A belt drives the small reducer that bends a robot's wrist. This part holds the reducer's input shaft in the forearm. z = 0 is the reducer's input face, positive into it, in mm.
- The forearm's wall lies from z = -8 to 0, with a 40 bore. On its outer face, at 0°, a boss for a cover screw comes to 27.7 from the axis. The reducer has a recess 40 across; its O-ring starts at z = 1.8.
- Four M3 screws go through this part and the wall into the reducer, on a 49 circle, first at 45°.
- A loose 3 mm dowel in the wall, on a 46 circle, must not fall out.
- The shaft has two ball bearings, 15 across and 5 wide, from z = -12 to -1. It turns at 5,000 rpm.
- The pulley starts at z = -13.5. The belt pulls with 37 N at peak, plus its tension, at z = -18.
- Grease must get in at radius 14.5, through an M5 plug.
- 800 pieces a year.

Wall and reducer have the same 40 mm bore, so one 39.96 mm pilot runs through the wall and 1.8 mm into the reducer and lines up both. The bearings' bore, 15.01 mm, is turned in the same chucking, which keeps the shaft true to the reducer at 5,000 rpm. I use 6061 bar, left bare.

The bearings' centres are 6 mm apart and the belt pulls 8.5 mm outside them. The nearer one therefore carries 14.5 / 6 = 2.4 times the pull, about 90 N before belt tension. That is the price of a short cartridge.

A lip with a 12 mm hole holds the bearings at the pulley's end, and a circlip in its groove at the other. The nose stops 0.5 mm short of the pulley. The flange is 55 mm across and 3 mm thick; it takes the screws and covers the loose dowel. The M5 grease hole runs through the solid pilot.

The model, in CadQuery:

```python
"""Bend cartridge."""

import cadquery as cq

LEAD = 0.5  # lead-in chamfer on bores and spigots
PLAY = 0.04  # comes off a spigot's diameter
SLIP = 0.01  # goes onto the diameter of the bore round a small bearing (H7)
CLEARANCE = {3: 3.4}
RECESS = 40
FLANGE_D = 55
CIRCLE = 49
PORT = (14.5, 0)
RECESS_PILOT = 1.8
B696 = (6, 15, 5)
CLIP_15 = (15.7, 1, 1.1)
FORK_GAP = 35.5
FORK_FLOOR = 43.5
CARTRIDGE_D = 22
CARTRIDGE_T = 3
LIP_D = 12
INPUT_SPAN = 11
EDGE = 0.3

CARTRIDGE_CLIP = -1
CARTRIDGE_FLOOR = CARTRIDGE_CLIP - INPUT_SPAN
CARTRIDGE_PILOT = (RECESS - PLAY) / 2
BEND_GRIP = FORK_FLOOR - FORK_GAP

bottom = CARTRIDGE_FLOOR - 1
flange_bottom = -BEND_GRIP - CARTRIDGE_T
body_r = CARTRIDGE_D / 2
flange_r = FLANGE_D / 2
bore_r = (B696[1] + SLIP) / 2

BEND_CARTRIDGE_PROFILE = [
    (LIP_D / 2, bottom),
    (body_r - LEAD, bottom),
    (body_r, bottom + LEAD),
    (body_r, flange_bottom),
    (flange_r - EDGE, flange_bottom),
    (flange_r, flange_bottom + EDGE),
    (flange_r, -BEND_GRIP - EDGE),
    (flange_r - EDGE, -BEND_GRIP),
    (CARTRIDGE_PILOT, -BEND_GRIP),
    (CARTRIDGE_PILOT, RECESS_PILOT - EDGE),
    (CARTRIDGE_PILOT - EDGE, RECESS_PILOT),
    # The bore that a pair of 696 bearings slides into, from its mouth down to its lip
    (bore_r + LEAD, RECESS_PILOT),
    (bore_r, RECESS_PILOT - LEAD),
    (bore_r, CARTRIDGE_FLOOR),
    (LIP_D / 2, CARTRIDGE_FLOOR),
]

clip_groove = (
    cq.Workplane("XY", origin=(0, 0, CARTRIDGE_CLIP))
    .circle(CLIP_15[0] / 2)
    .extrude(CLIP_15[2])
)

cartridge = (
    cq.Workplane("XZ")
    .polyline(BEND_CARTRIDGE_PROFILE)
    .close()
    .revolve(360, (0, 0, 0), (0, 1, 0))
    .cut(clip_groove)
)

# Screw holes and the tapped inlet, from the underside of the flange
underside = cq.Workplane("XY", origin=(0, 0, flange_bottom))
cartridge = (
    cartridge.copyWorkplane(underside)
    .polarArray(CIRCLE / 2, 45, 360, 4)
    .circle(CLEARANCE[3] / 2)
    .cutBlind(CARTRIDGE_T)
    .copyWorkplane(underside)
    .pushPoints([PORT])
    .circle(5 / 2)
    .cutBlind(BEND_GRIP + CARTRIDGE_T + RECESS_PILOT)
)

result = cartridge
```
